Seven cables and hoses, a bundle 78 mm across, rise through the hollow swing reducer of a robot, and this part keeps them from the turning gear and the grease from them. Measured down from the top face of the swing table, the table's 91 mm bore ends at 27 mm and the reducer's 90.2 mm bore runs from 27 to 227 mm. Two O-rings, 90 mm inside and 3 mm thick, sit in grooves 94.8 mm across in the reducer's bore, at 47 and 207 mm, and must seal on the part. A rubber clamp insert, 84 mm across and 20 mm high, is pressed in near the top. The swing motor stands beside the part on the table, its side 60 mm from the axis. The part turns with table and reducer, carries only the cables' pull, and is needed 100 times a year.

The gap between bundle and reducer leaves room for a thin tube only. I turn it from thick C45 tube: 90 mm outside, so that both O-rings seal on it with 0.1 mm a side to the reducer's bore, and 82.55 mm inside, which squeezes the clamp insert by about 1.5 mm. The wall is 3.7 mm. It reaches 226 mm down, 19 mm past the lower O-ring and 1 mm short of the reducer's end. The tip has a lead-in of 15 degrees, 4 mm long, which starts at 87.9 mm, with its edges rounded to 1 mm: in their grooves the rings stand in to 88.8 mm, and a plain 0.6 mm chamfer would start at just that diameter, so that its edge could catch and cut them. A flange, 118 mm across and 6 mm thick, rests on the table, 1 mm clear of the motor, and takes four M6 screws on a 105 mm circle, outside the tube and clear of the cables. Blackening is enough for the outside between the rings, which sits in grease; the bore and the flange stay out of it, and rely on the oil with which the blackening is finished.

The model, in build123d:

```python
"""Cable sleeve."""

from collections import namedtuple
from build123d import *

UP = (0, 0, 1)
CUT = Mode.SUBTRACT
Holes = namedtuple("Holes", "spots out d depth kind through", defaults=("drill", False))
Turned = namedtuple("Turned", "outside inside", defaults=((),))


def polar(length, angle):
    return Vector(length, 0).rotate(Axis.Z, angle)


def circle_of(angles, d, z=0, at=(0, 0)):
    """Points on a bolt circle: so many at even steps, or at the angles listed."""
    angles = [360 * k / angles for k in range(angles)] if isinstance(angles, int) else angles
    return [level(at, z) + polar(d / 2, a) for a in angles]


def level(at, z):
    return Vector(*tuple(at)[:2], z)


def steps(z, *rows):
    """Corners of a stepped shaft or bore from z on; a row is (diameter, the z at which it ends)."""
    starts = [z, *(end for _, end in rows)]
    return [corner for (d, end), start in zip(rows, starts) for corner in ((d, start), (d, end))]


EDGE = 0.6
CLEAR = {3: 3.4, 4: 4.5, 5: 5.5, 6: 6.6, 8: 9, 10: 11, 12: 13.5, 16: 17.5, 20: 22}
DRILL_D = 26  # bores to this size are drilled
DIAGONALS = (45, 135, 225, 315)
SINK_D = 22.4  # ISO 10642 M10
SLEEVE = Turned([(87.86, -226, 1), (90, -222, 1), (90, 0), *steps(0, (118, 6))], steps(-226, (82.55, 6)))  # its tip leads in at 15 degrees, to spread the O-rings
SLEEVE_HOLES = Holes(circle_of(DIAGONALS, 105, 6), UP, CLEAR[6], 6, "drill", True)


def outline(corners):
    """A sketch through corners (x, y) or (x, y, radius)."""
    points = [tuple(c)[:2] for c in corners]
    if sum(a[0] * b[1] - a[1] * b[0] for a, b in zip(points, points[1:] + points[:1])) < 0:
        points.reverse()
    with BuildSketch() as sketch:
        Polygon(*points, align=None)
        for x, y, radius in (c for c in corners if len(c) > 2):
            fillet(sketch.vertices().sort_by_distance((x, y, 0))[0], radius)
    return sketch.sketch


def drill(*patterns):
    mouths = [(holes, Plane(p, z_dir=holes.out)) for holes in patterns for p in holes.spots]
    if mouths:
        add([Solid.make_cylinder(holes.d / 2, holes.depth + 1, mouth.offset(-holes.depth)) for holes, mouth in mouths], mode=CUT)
    if sunk := [mouth.location for holes, mouth in mouths if holes.kind == "sink"]:
        with Locations(*sunk):
            Cone(0, SINK_D / 2, SINK_D / 2, align=(Align.CENTER, Align.CENTER, Align.MAX), mode=CUT)


def half_section(shape):
    """The outside and inside corners (radius, z) of a turned piece, with a lead-in chamfer on each sharp edge."""
    sides = []
    for corners, way in ((shape.outside, 1), (shape.inside, -1)):
        points = [Vector(c[0] / 2, c[1]) for c in corners]
        drilled = way < 0 and all(c[0] <= DRILL_D for c in corners)
        if points:
            blind = way < 0 and corners[-1][1] < shape.outside[-1][1]
            points = [points[0] - Vector(2 * way, 0), *points, points[-1] - Vector(2 if blind else 2 * way, 0)]
        side = []
        for corner, before, at, after in zip(corners, points, points[1:], points[2:]):
            if len(corner) == 2 and not drilled and way * (at - before).cross(after - at).Z > 0 and min((at - before).length, (after - at).length) > 2.5 * EDGE:
                side += [tuple(at + (p - at).normalized() * EDGE)[:2] for p in (before, after)]
            else:
                side.append((at.X, at.Y, *corner[2:]))
        sides.append(side)
    return sides


def turned(shape, *holes):
    outside, inside = half_section(shape)
    top, bottom = outside[-1][1], outside[0][1]
    middle = [(0, top), (0, bottom)] if not inside else [(0, top), (0, inside[-1][1])] if inside[-1][1] < top else []
    with BuildPart() as piece:
        revolve(Plane.XZ * outline([*outside, *middle, *reversed(inside)]), Axis.Z)
        drill(*holes)
    return piece.part


result = turned(SLEEVE, SLEEVE_HOLES)
```
